Each splice box stacks two of these trays, 8,000 a year in all. One tray stores 24 splices with their bare 0.25 mm fibre, which should not bend below 30 mm radius.

From the tray's centre, in mm: an M5 stud passes through the middle. Below lies a sheet or lid with 2.6 holes at (70.5, 5.2) and (-70.5, -5.2), 1.2 deep, to stop the tray turning. Two splice combs go in under the lid, each 24 x 17.5 and 7.7 high, with two 1.8 pegs 16 apart underneath and ledges 6.1 up along both long sides. Their innermost slot lies 6.4 off the comb's middle. The lid has 2.6 pegs, 2 long, at x ±20. A snap-in bar, 4.8 x 1 and 25 long with a 0.6 barb, closes each fibre entry used.

The pigtail coil around it leaves about 200 x 100, and each tray with its lid may take 14 of height.

Two combs side by side with fibre loops round them lead to a tray of 155 x 92 x 9 mm, moulded in ABS with a 1.2 mm floor, 1.6 mm walls and draft.

The loops run in an 18 mm lane at each end, between an inner former of R30 and an outer curb. The combs sit 28 mm either side of the middle. A fibre from the innermost slot, at 21.6 mm, then turns at 33 mm radius if it lies along the far wall. Against the far comb's hook it gets only 29.8 mm, so it should be laid outside.

All four corners are open, so fibre can enter from either direction. Slits in the walls take the closing bars. Six tabs hold the loops down, and snap hooks hold the combs. Windows in the floor under both let the mould form them without side cores; only the holes in the walls need slides. Two 1.8 mm pegs below key the tray to whatever it stands on.

The model, in CadQuery:

```python
"""Cassette."""

import math

import cadquery as cq

TRAY_L, TRAY_W, TRAY_END_W, TRAY_H = 155, 92, 82, 9
SHOULDER_X = (49, 54)
TRAY_FLOOR, TRAY_WALL, LID_T = 1.2, 1.6, 1.2
ROOT_R = 0.4
DRAFT = 0.5
BLOCK = (9, 35)
TIE_NOTCHES = [(20.3, TRAY_W / 2, 5), (59, TRAY_END_W / 2, 3.5), (65, TRAY_END_W / 2, 3.5)]  # x, y, width
NOTCH_TOP, NOTCH_FOOT = 2.6, 1.4
SIDE_HOLES_X, END_HOLE_Y, PIN_D = (34.5, 44.5), 5.2, 2.6
SLIT_X = 72.5
SLIT_Z = 7
KEEPER_SLIT = (5, 1.2)
KEEPER = (4.8, 1)
HUB_D, HUB_HOLE, RING_X, RING_D, RING_HOLE = 8.6, 5.5, 20, 6, 3
CURB_X, CURB_R, CURB_W = 62, 34, 26  # guides the stored loops
FORMER_X, FORMER_R, FORMER_W = 44, 30, 38  # inside the loops, it keeps their least radius
# root x, y, heading; each tab has a twin half a turn on
HOLD_TABS = [(28, TRAY_W / 2 - TRAY_WALL, 270), (-28, TRAY_W / 2 - TRAY_WALL, 270), (CURB_X, 0, 180)]
HOLD_TAB = (9, 6)
COMB_Y = 28
SLOTS = 6
SLOT_PITCH = 2.55
FIN_T = 1.2
COMB_STEP = (0.5, 6.1)  # under the hooks
COMB_W = SLOTS * SLOT_PITCH + FIN_T + 2 * COMB_STEP[0]
COMB_PEG_X, COMB_PEG_D = 8, 2
HOOK, HOOK_NOSE, HOOK_PLAY = (5, 1, 7.6), 0.55, 0.15  # two hooks snap over each comb
HOOK_Z = COMB_STEP[1] + HOOK_PLAY
LID_HOLE_X = 70.5
KEYS, KEY_D = [(LID_HOLE_X, END_HOLE_Y), (-LID_HOLE_X, -END_HOLE_Y)], 1.8  # pegs key each cassette to the floor or lid below
SIDES = (1, -1)


def lean(height, angle=1):
    """How far a drafted face leans over a height."""
    return height * math.tan(math.radians(angle))


end_x, block_y, wall = TRAY_L / 2, BLOCK[1] / 2, TRAY_WALL
rise = TRAY_H - TRAY_FLOOR
rise_lean = lean(rise)


def both_ends(body):
    """The body and its twin half a turn on."""
    return body.union(body.rotate((0, 0, 0), (0, 0, 1), 180))


def placed(body, places):
    """Copies of a body at several places."""
    return cq.Workplane(obj=cq.Compound.makeCompound([body.val().moved(place) for place in places]))


def loft(low, high):
    return cq.Workplane(obj=cq.Solid.makeLoft([low, high], True))


def drafted_box(length, width, height, angle):
    """Box standing on the origin; a positive angle narrows it upward."""
    inset = 2 * lean(height, angle)
    return (
        cq.Workplane("XY")
        .rect(length, width)
        .workplane(offset=height)
        .rect(length - inset, width - inset)
        .loft(ruled=True)
    )


def tray_outline(z, inset, shoulder_inset, grow):
    """The cassette's shouldered outline, inset from its sides and then grown all round."""
    turn = grow * math.tan(math.radians(22.5))
    end_y, side_y = TRAY_END_W / 2 - inset + grow, TRAY_W / 2 - inset + grow
    quarter = [
        (end_x + grow, end_y),
        (SHOULDER_X[1] - shoulder_inset + turn, end_y),
        (SHOULDER_X[0] - shoulder_inset + turn, side_y),
    ]
    half = quarter + [(-x, y) for x, y in reversed(quarter)]
    points = half + [(-x, -y) for x, y in half]
    return cq.Wire.makePolygon([cq.Vector(x, y, z) for x, y in points], close=True)


def tongue(z, root_x, tip_x, half, radius):
    """Strip along x with two rounded corners at its tip."""
    return (
        cq.Workplane("XY", origin=(0, 0, z))
        .moveTo(root_x, -half)
        .lineTo(tip_x - radius, -half)
        .tangentArcPoint((tip_x, radius - half), relative=False)
        .lineTo(tip_x, half - radius)
        .tangentArcPoint((tip_x - radius, half), relative=False)
        .lineTo(root_x, half)
        .close()
    )


def hold_tab(z, root, margin):
    """Plan of a tab that holds the fibre loops down."""
    length, half = HOLD_TAB[0] + margin, HOLD_TAB[1] / 2 + margin
    return tongue(z, -root, length, half, half - 0.5)


def hold_places():
    return [cq.Location((x, y, 0), (0, 0, 1), heading) for x, y, heading in HOLD_TABS]


def hook_places():
    """Roots of the combs' hooks; each one's nose points to its own +y."""
    return [
        cq.Location((0, s * COMB_Y - way * (COMB_W / 2 + HOOK_PLAY), TRAY_FLOOR), (0, 0, 1), 90 - 90 * way)
        for s in SIDES
        for way in SIDES
    ]


def comb_hook():
    w, t, h = HOOK
    nose = (
        cq.Workplane("YZ")
        .polyline([(-t / 2, HOOK_Z), (HOOK_NOSE, HOOK_Z), (HOOK_NOSE, HOOK_Z + 0.3), (-0.2, h), (-t / 2, h)])
        .close()
        .extrude(w / 2 - 0.2, both=True)
    )
    return drafted_box(w, t, h, DRAFT).translate((0, -t / 2, 0)).union(nose)


def curb(x, radius, width):
    """Curved wall whose outer face crosses the x axis at x."""
    ring = (
        cq.Workplane("XZ")
        .polyline([(-radius, 0), (wall - radius, 0), (wall - radius - rise_lean, rise), (rise_lean - radius, rise)])
        .close()
        .revolve(360, (0, 0), (0, 1))
    )
    sector = (
        cq.Workplane("YZ")
        .polyline([(-width / 2, 0), (width / 2, 0), (width / 2 - rise_lean, rise), (rise_lean - width / 2, rise)])
        .close()
        .extrude(radius + 1)
    )
    return ring.intersect(sector).translate((x - radius, 0, TRAY_FLOOR))


def tray_wall_holes():
    """Pin holes and keeper slits of the +y wall, and pin holes of the +x end."""
    depth, out = TRAY_WALL + 0.5, 8
    pins = (
        cq.Workplane("XZ", origin=(0, TRAY_W / 2 - depth, TRAY_H / 2))
        .pushPoints([(s * x, 0) for x in SIDE_HOLES_X for s in SIDES])
        .circle(PIN_D / 2)
        .extrude(-out)
    )
    slits = (
        cq.Workplane("XZ", origin=(0, TRAY_END_W / 2 - depth, SLIT_Z))
        .rarray(2 * SLIT_X, 1, 2, 1)
        .rect(*KEEPER_SLIT)
        .extrude(-out)
    )
    end = (
        cq.Workplane("YZ", origin=(TRAY_L / 2 - depth, 0, TRAY_H / 2))
        .rarray(2 * END_HOLE_Y, 1, 2, 1)
        .circle(PIN_D / 2)
        .extrude(out)
    )
    return pins, slits, end


# The room inside, open at the four corners, round the end blocks, curbs, formers, hub and lid seats
block = loft(
    tongue(TRAY_FLOOR, -end_x - 1, BLOCK[0] - end_x, block_y, 2).val(),
    tongue(TRAY_H, -end_x - 1, BLOCK[0] - end_x - rise_lean, block_y - rise_lean, 2 - rise_lean).val(),
)
pocket = drafted_box(BLOCK[0] - 2 * wall, BLOCK[1] - 2 * wall, rise, -1).translate(
    (end_x - BLOCK[0] / 2, 0, TRAY_FLOOR)
)
room = (
    loft(tray_outline(TRAY_FLOOR, wall, 0.7, 0), tray_outline(TRAY_H, wall, 0.7, rise_lean))
    .cut(both_ends(block))
    .union(both_ends(pocket))
)

tray = loft(tray_outline(0, 0, 0, 0), tray_outline(TRAY_H, 0, 0, -lean(TRAY_H))).cut(room)
tray = tray.union(both_ends(curb(CURB_X + wall, CURB_R + wall, CURB_W)))
tray = tray.union(both_ends(curb(FORMER_X, FORMER_R, FORMER_W)))
for x, d in [(0, HUB_D), (RING_X, RING_D), (-RING_X, RING_D)]:
    tray = tray.union(cq.Solid.makeCone(d / 2, d / 2 - rise_lean, rise, cq.Vector(x, 0, TRAY_FLOOR)))
tray = tray.edges(
    cq.selectors.BoxSelector((1 - end_x, -TRAY_W, TRAY_FLOOR - 0.1), (end_x - 1, TRAY_W, TRAY_FLOOR + 0.1))
).fillet(ROOT_R)

tray = tray.union(both_ends(placed(hold_tab(rise, 0.8, 0).extrude(TRAY_FLOOR), hold_places())))
tray = tray.union(placed(comb_hook(), hook_places()))

# Windows under the hold-down tabs and the hooks' noses, and tie slots under the walls
tab_window = loft(hold_tab(0, 0.2 + rise_lean, 0.5 + rise_lean).val(), hold_tab(rise, 0.2, 0.5).val())
tray = tray.cut(both_ends(placed(tab_window, hold_places())))
nose_window = (
    drafted_box(HOOK[0] + 0.4, 1.4 + 0.06, HOOK_Z + TRAY_FLOOR, -DRAFT)
    .rotate((0, 0, 0), (1, 0, 0), 180)
    .translate((0, (1.4 - 0.06) / 2, HOOK_Z))
)
tray = tray.cut(placed(nose_window, hook_places()))
for x, y, w in TIE_NOTCHES:
    tray = tray.cut(cq.Workplane("XY").rarray(2 * x, 2 * y - 4, 2, 2).rect(w, 4).extrude(NOTCH_FOOT))

tray = tray.cut(cq.Workplane(obj=cq.Solid.makeCone(HUB_HOLE / 2, HUB_HOLE / 2 + 0.1, TRAY_H)))
for s in SIDES:
    ring_hole = cq.Solid.makeCone(RING_HOLE / 2 - 0.1, RING_HOLE / 2, rise, cq.Vector(s * RING_X, 0, TRAY_FLOOR))
    tray = tray.cut(cq.Workplane(obj=ring_hole))
tray = tray.cut(
    cq.Workplane("XY").rarray(2 * COMB_PEG_X, 2 * COMB_Y, 2, 2).circle(COMB_PEG_D / 2).extrude(TRAY_FLOOR)
)
tray = tray.union(cq.Workplane("XY").pushPoints(KEYS).circle(KEY_D / 2).extrude(0.1 - LID_T))

top = cq.Workplane("XY", origin=(0, 0, TRAY_H))
for x, y, w in TIE_NOTCHES:
    tray = tray.cut(
        top.rarray(2 * x, 2 * y - wall - 1, 2, 2).rect(w, wall + 1).extrude(-NOTCH_TOP, combine=False)
    )
# seat of the keeper's tip
tray = tray.cut(
    top.rarray(2 * SLIT_X, 2 * block_y - wall, 2, 2).rect(KEEPER[0] - 0.4, wall + 2).extrude(-NOTCH_TOP, combine=False)
)
for holes in tray_wall_holes():
    tray = tray.cut(both_ends(holes))

result = tray
```
